Please draw the piece that surrounds a pool robot's propeller: it keeps fingers and debris off on the suction side and leads the water to the outlet.

Datum: the pump's axis, X measured from the middle of the motor, Z up, mm. The mounting face is at X 77, with two 3.5 mm screws on an 84 circle at 45° and 225°. Four other screw heads, 7 across and 3 high, stand on this face on a 79 circle at 0°, 90°, 180° and 270°. A round nose 25 across projects to X 88. The propeller is 52 in diameter, from X 105 to 119, and turns both ways. The outlet wall crosses the axis at X 135.4 and leans 20°, its top nearer the motor; its port is 54 wide. Room: 45 below the axis.

An 8.6 mm test finger must not get in. The inflow should be wider than the duct. Propeller thrust doesn't reach this piece, but a stone may. 40,000 a year.

Cage and duct are one injection moulding, so they can't get out of line with each other. I choose polycarbonate because the bars are thin and stones may hit them.

The duct is 55 mm in bore, 1.5 mm clear of the blades, with a rounded entry. Its far end is cut at the outlet wall's 20°, leaving a slit of about 0.4 mm instead of a seal.

The cage has 20 slots. They are 7.3 mm wide inside and at most 7.9 outside, so the test finger stays out. Over 21 mm of length they open about 31 cm², against 24 cm² in the duct. The cage narrows from 71 mm at the foot toward the duct, so core and cavity can shut on each other through the slots without slides.

Two ears on a 2.5 mm foot take the screws.

CAD program (CadQuery, mm):

```python
"""Propeller guard. Slotted guard and propeller duct; its slanted end stops 0.4 short of the outlet wall."""

import math
import cadquery as cq

WALL = 3
BALL_X, BALL_Z, JET_RISE = 158, 170, 20
RECESS_BACK = -21
PUMP_Z = 162
POD_END = 74
CAP_T = 3
GUARD_PCD = 84
DUCT_D = 55
DUCT_X = 101
GUARD_FOOT, GUARD_R, GUARD_WALL, GUARD_BARS = POD_END + CAP_T, 35.6, 2.4, 20
OUTLET = cq.Location((BALL_X, 0, BALL_Z), (0, 1, 0), -JET_RISE)
PROFILE = cq.Plane((0, 0, 0), (0, -1, 0), (0, 0, 1))    # radius along -Y, height along X


def tan(angle):
    return math.tan(math.radians(angle))


def polar(r, angle):
    return r * math.cos(math.radians(angle)), r * math.sin(math.radians(angle))


def turned(points):
    """A body of revolution about X from (radius, height) points; its seam lies on -Y."""
    return cq.Workplane(PROFILE).polyline(points).close().revolve(360, (0, 0, 0), (0, 1, 0))


def post(d, start, end, draft=0.6):
    """A round boss or pin, d across at start, that narrows toward end."""
    return turned([(0, start), (d / 2, start), (d / 2 - abs(end - start) * tan(draft), end), (0, end)])


def guard_screws():
    return [polar(GUARD_PCD / 2, a) for a in (45, 225)]


def cage_outline(r):
    """Corners of a polygon with a flat, r from the axis, behind each slot."""
    half = 180 / GUARD_BARS
    corner = r / math.cos(math.radians(half))
    return [polar(corner, (2 * k + 1) * half) for k in range(GUARD_BARS)]


def guard_room():
    """The inside of the cage, which is flat behind each slot, and of the duct."""
    foot = GUARD_R - GUARD_WALL - 0.4
    r = DUCT_D / 2
    cage = (
        cq.Workplane("YZ", origin=(GUARD_FOOT - 1, 0, 0))
        .polyline(cage_outline(foot + 0.1))
        .close()
        .workplane(offset=4)
        .polyline(cage_outline(foot))
        .close()
        .workplane(offset=DUCT_X - GUARD_FOOT - 3)
        .polyline(cage_outline(r + GUARD_WALL + 0.3))
        .close()
        .loft(ruled=True)
    )
    # bell mouth
    bell = (
        cq.Workplane(PROFILE)
        .moveTo(0, DUCT_X)
        .lineTo(r + 1.8, DUCT_X)
        .threePointArc((r + 0.75, DUCT_X + 1.5), (r, DUCT_X + 4))
        .lineTo(0, DUCT_X + 4)
        .close()
        .revolve(360, (0, 0, 0), (0, 1, 0))
    )
    return cage.union(post(DUCT_D + 0.4, DUCT_X, 150, 0.8)).union(bell)


def past_duct():
    """All beyond the duct's slanted end."""
    place = cq.Location((0, 0, -PUMP_Z)) * OUTLET * cq.Location((RECESS_BACK - WALL - 0.4 + 50, 0, 0))
    return cq.Workplane(obj=cq.Workplane("XY").box(100, 100, 120).val().moved(place))


def slot_outline(half):
    return [polar(22, -half), polar(42, -half), polar(42, half), polar(22, half)]


duct, gap = DUCT_D / 2 + GUARD_WALL, 180 / GUARD_BARS - 2.6
slot = (
    cq.Workplane("YZ", origin=(GUARD_FOOT + 3, 0, 0))
    .polyline(slot_outline(gap))
    .close()
    .workplane(offset=DUCT_X + 9 - (GUARD_FOOT + 3))
    .polyline(slot_outline(gap + 0.7))
    .close()
    .loft(ruled=True)
)

guard = turned([
    (0, GUARD_FOOT), (GUARD_R, GUARD_FOOT), (GUARD_R, GUARD_FOOT + 3),
    (duct + GUARD_WALL + 0.6, DUCT_X), (duct + 1.2, DUCT_X + 7), (0, DUCT_X + 7),
])
for k in range(GUARD_BARS):
    guard = guard.cut(slot.rotate((0, 0, 0), (1, 0, 0), k * 360 / GUARD_BARS))

ears = (
    cq.Workplane("YZ", origin=(GUARD_FOOT, 0, 0))
    .slot2D(GUARD_PCD + 9, 9, 45)
    .pushPoints(guard_screws())
    .circle(3.9 / 2)
    .extrude(2.5)
)

guard = (
    guard
    .union(post(2 * duct + 0.4, DUCT_X, 149, 0.8))
    .union(ears)
    .cut(guard_room())
    .cut(past_duct())
)

result = guard
```
